A loop of 5 mm cable pays out the 500 mm lift of a robot's camera mast, and this left cheek keeps it from blowing or snagging sideways near a fire. Measured ahead of the mast's axis and up from the lower of two M5 screws, both 80 mm ahead and 589 mm apart, the brackets' flat sides lie 23 mm left of centre, reach from 44 to 88 mm ahead and span -16 to 9 and 572 to 614 mm; behind them the brackets widen to 90 mm round the mast, which is 80 mm thick, and the loop hangs up to 142 mm ahead and down to 29 mm. The cheek is joined to a 2 mm front strip whose face stands 147 mm ahead from 47 to 379 mm up and then leans out by 26 mm at 568 mm. The robot's cover lies below, at -11 mm near the mast, and rises between 112 and 144 mm ahead to 40 mm; 100 a year.

Radiant heat rules out plastic, and the cheek carries almost no load, so it is 2 mm S235 sheet, laser cut and left flat. The same steel as the front strip can be stitch welded to it.

The front edge follows the strip exactly, with its lean at the top, so both edges come flush for welding. The back edge reaches to 34.5 mm from the mast's axis. That leaves about 1.5 mm to the round column, too little for a 5 mm cable to slip through.

Two tabs with 6 mm holes lap over the brackets' sides. Between them, the deep part of the cheek stops 3 mm short of each bracket, so it drops into place without touching. At the foot, the edge slopes down towards the mast, so that the cheek covers the loop's lowest point and still clears the rising cover, by 3 mm at its lowest edge and 5 mm at the front. Three slanted windows, 45 mm wide, are cut in the same pass.

The part in FreeCAD (millimetres):

```python
"""Cable guide left.

x runs back from the mast's axis and y up from the ground, with the lower screw at y = 551; z = 0 is the face that lies on the brackets.
"""

import math

import FreeCAD as App
import Part
from FreeCAD import Vector

YOKE_SCREW_Z = (551, 1140)
YOKE_SCREW_Y = -80
LOW_YOKE = (535, 560)
DUCT_T, DUCT_BEND, DUCT_FRONT, DUCT_BACK, DUCT_CHEEK, DUCT_FLARE, DUCT_KNEE, DUCT_TOP, DUCT_FOOT = 2, 2, -147, -70, -34.5, 26, 930, 1120, 596
DUCT_SIDE = [(DUCT_FRONT, DUCT_FOOT, 2), (-128, DUCT_FOOT, 4), (-100, 543, 4), (DUCT_BACK, 543, 4), (DUCT_BACK, LOW_YOKE[1] + 3, 4), (DUCT_CHEEK, LOW_YOKE[1] + 3, 4), (DUCT_CHEEK, DUCT_TOP, 4),
             (DUCT_BACK, DUCT_TOP, 4), (DUCT_BACK, 1152, 4), (-92, 1152, 4), (-100, DUCT_TOP, 6), (DUCT_FRONT - DUCT_FLARE, DUCT_TOP, 2), (DUCT_FRONT, DUCT_KNEE, DUCT_BEND)]
DUCT_WINDOW, DUCT_WINDOWS_AT = [(-135, 0, 2), (-90, 32, 2), (-90, 68, 2), (-135, 42, 2)], (602, 745, 912)
DUCT_CLIPS = [(-79, 700), (-79, 870), (-79, 1040), (-139, 1040)]
DUCT_TIE_SLOTS = [(y + way * 3.5, z) for y, z in DUCT_CLIPS for way in (1, -1)]


def outline(corners):
    """A face through corners (u, v, radius)."""
    bends = []
    for before, corner, after in zip(corners[-1:] + corners[:-1], corners, corners[1:] + corners[:1]):
        point, radius = Vector(corner[0], corner[1], 0), corner[2]
        back = (Vector(before[0], before[1], 0) - point).normalize()
        ahead = (Vector(after[0], after[1], 0) - point).normalize()
        half = back.getAngle(ahead) / 2
        inward = (back + ahead).normalize()
        reach = radius / math.tan(half)
        bends.append((point + back * reach, point + inward * (radius / math.sin(half) - radius), point + ahead * reach))
    edges = []
    for bend, following in zip(bends, bends[1:] + bends[:1]):
        edges.append(Part.Arc(*bend).toShape())
        edges.append(Part.LineSegment(bend[2], following[0]).toShape())
    return Part.Face(Part.Wire(edges))


stagger = 0
tie_holes = False

side = outline(DUCT_SIDE).extrude(Vector(0, 0, DUCT_T))
window = outline(DUCT_WINDOW).extrude(Vector(0, 0, DUCT_T))
cutouts = [window.translated(Vector(stagger, z, 0)) for z in DUCT_WINDOWS_AT]
cutouts += [Part.makeCylinder(3, DUCT_T, Vector(YOKE_SCREW_Y, z, 0)) for z in YOKE_SCREW_Z]
if tie_holes:
    cutouts += [Part.makeBox(2.5, 6, DUCT_T, Vector(y - 2.5 / 2, z - 6 / 2, 0)) for y, z in DUCT_TIE_SLOTS]

result = side.cut(cutouts)
Part.show(result)
```
